A warm turntable for test cards needs a vertical shaft; 400 are needed a year. Heights are from the underside of the lower of two 6001 bearings (bore 12, width 8, inner ring 17.1 outside). The upper bearing sits at 31 to 39, and both go on from below by their inner rings. A belt pulley with a 12 mm bore stands at 42 to 58, with a set screw at 54.5. The turntable's hub, also 12 mm bore, covers 92 to 113.5, is gripped by set screws at 98, and must slide for height adjustment; the shaft may not stand above it. A jammed card pushes sideways with 26 N at height 118, and the belt drives with 0.6 N m.

The side push is the load that matters. At the upper bearing's middle it gives 26 × 83 = 2,160 N mm, which on 12 mm is 13 MPa. Stiffness is ample too: the shaft's bending moves the turntable by about 0.04 mm.

I turn it from 303 stainless, which cuts well and needs no coating on its fits. The bearing seats are 12.01 mm, tight in the inner rings. Between them the shaft drops to 11.9 mm with ramped ends, so the upper ring is pressed only over the seats and the short end below them, which is 12.01 mm too, and runs free between the seats.

A collar 16 mm in diameter and 3 mm high stops the upper bearing and carries the pulley. It is smaller than the 17.1 mm inner ring, so it touches nothing that stands still. A retaining-ring groove of 11.5 mm lies just under the lower bearing. Above the collar the shaft is 11.97 mm, so that pulley and hub slide on. It ends at 110, inside the hub.

The model, in FreeCAD:

```python
"""Spindle. The lower bearing's underside, from which the brief counts heights, lies at z = 112."""

import FreeCAD as App
import Part
from FreeCAD import Vector

SPINDLE_D, SPINDLE_Z, COLLAR_D, COLLAR_Z, CLIP_T, GROOVE_D = 12, (107, 222), 16, (151, 154), 1, 11.5
BEARING_W = 8
BEARING_Z = (112, 143)
SPINDLE_RELIEF = (11.9, 1.5)  # between the seats: diameter, and the ramp at each end


def revolved(*corners):
    """Turns an (r, z) outline about z."""
    points = [Vector(r, 0, z) for r, z in corners]
    face = Part.Face(Part.makePolygon(points + points[:1]))
    return face.revolve(Vector(0, 0, 0), Vector(0, 0, 1), 360)


def spindle_relief():
    """Its corners (r, z), from the lower seat up."""
    (d, ramp), seat, low, high = SPINDLE_RELIEF, SPINDLE_D / 2 + 0.005, BEARING_Z[0] + BEARING_W + 1, BEARING_Z[1] - 1
    return (seat, low), (d / 2, low + ramp), (d / 2, high - ramp), (seat, high)


(low, high), r, slip, groove = SPINDLE_Z, SPINDLE_D / 2 + 0.005, SPINDLE_D / 2 - 0.015, BEARING_Z[0]
# the groove is DIN 471's for 12 mm
spindle = revolved(
    (0, low), (r - 0.5, low), (r, low + 0.5),
    (r, groove - CLIP_T - 0.1), (GROOVE_D / 2, groove - CLIP_T - 0.1), (GROOVE_D / 2, groove), (r, groove),
    *spindle_relief(),
    (r, COLLAR_Z[0]), (COLLAR_D / 2, COLLAR_Z[0]), (COLLAR_D / 2, COLLAR_Z[1]), (slip, COLLAR_Z[1]),
    (slip, high - 0.5), (slip - 0.5, high), (0, high),
)

result = spindle
Part.show(result)
```
